Inside a robot's base, the cable bundle enters through a vertical connector plate and then turns up into a hollow joint that twists it. Something must hold the bundle firmly before the turn.

- The plate has two M5 threads side by side, 20 mm apart. The datum is midway between them on the plate's inner face.
- The bundle is about 20 mm thick. It is to be tied with its centre 34 mm above the datum and 110 mm in from the plate, running square to the plate.
- The strip of plate between two socket windows is 48 mm wide. The base's opening begins 12 mm below the datum.
- A fitter may pull the tied bundle up or down with 100 N; nothing may stay bent.
- Dry, closed room. 400 a year.

The tie point stands far out from a narrow strip of plate, so this is an angle with a wide foot and a long, slim tongue. It is laser-cut from mild steel, bent once and zinc-plated.

The foot is 40 mm wide, which leaves 4 mm to each socket window, and has two 5.5 mm holes. The tongue is 16 mm wide and 130 mm long, so 20 mm remain beyond the tie. Its upper face lies 24 mm above the datum, just under the bundle.

The pull settles the thickness. At the bend, 100 N × 105 mm on a section of 16 × 5 mm gives 157 MPa, below the steel's 235. Sheet of 3 mm would see 440 MPa and stay bent. At 5 mm the tongue gives way by 1 to 2 mm. The corners at its free end are rounded by 2 mm.

The part in FreeCAD (millimetres):

```python
"""Base tie angle. x points up and z from the plate's inner face into the base; the datum midway between the threads is at (-24, 0, 0)."""

import FreeCAD as App
import Part
from FreeCAD import Vector

CLEARANCE = {5: 5.5}

TIE_HALF = 20
TONGUE_HALF = 8
ANGLE_FOOT = -34
ANGLE_SHOULDER = -14
BASE_ANGLE_H = 130
BASE_ANGLE_T = 5
BASE_ANGLE_SCREWS = ((-24, -10), (-24, 10))


def prism(points, direction):
    return Part.Face(Part.makePolygon(points + points[:1])).extrude(direction)


def edges_at(shape, point):
    return [e for e in shape.Edges if e.CenterOfMass.distanceToPoint(point) < 0.01]


def tongued(heel, shoulder, end):
    """A foot that narrows to a tongue."""
    side = [(heel, -TIE_HALF), (shoulder, -TIE_HALF), (shoulder, -TONGUE_HALF), (end, -TONGUE_HALF)]
    return side + [(u, -v) for u, v in reversed(side)]


height = BASE_ANGLE_H
t = BASE_ANGLE_T

section = [(ANGLE_FOOT, 0), (0, 0), (0, height), (-t, height), (-t, t), (ANGLE_FOOT, t)]
angle = prism([Vector(x, -TIE_HALF, z) for x, z in section], Vector(0, 2 * TIE_HALF, 0))
angle = angle.makeFillet(2 * t, edges_at(angle, Vector(0, 0, 0)))
angle = angle.makeFillet(t, edges_at(angle, Vector(-t, 0, t)))

foot = prism([Vector(x, y, 0) for x, y in tongued(ANGLE_FOOT, ANGLE_SHOULDER, 10)], Vector(0, 0, height))
foot = foot.makeFillet(2, [e for e in foot.Edges if abs(e.CenterOfMass.z - height / 2) < 0.01])
angle = angle.common(foot).removeSplitter()

top_corners = [e for y in (-TONGUE_HALF, TONGUE_HALF) for e in edges_at(angle, Vector(-t / 2, y, height))]
angle = angle.makeFillet(2, top_corners)

# screw holes
for x, y in BASE_ANGLE_SCREWS:
    angle = angle.cut(Part.makeCylinder(CLEARANCE[5] / 2, t + 2, Vector(x, y, -1)))

result = angle
Part.show(result)
```
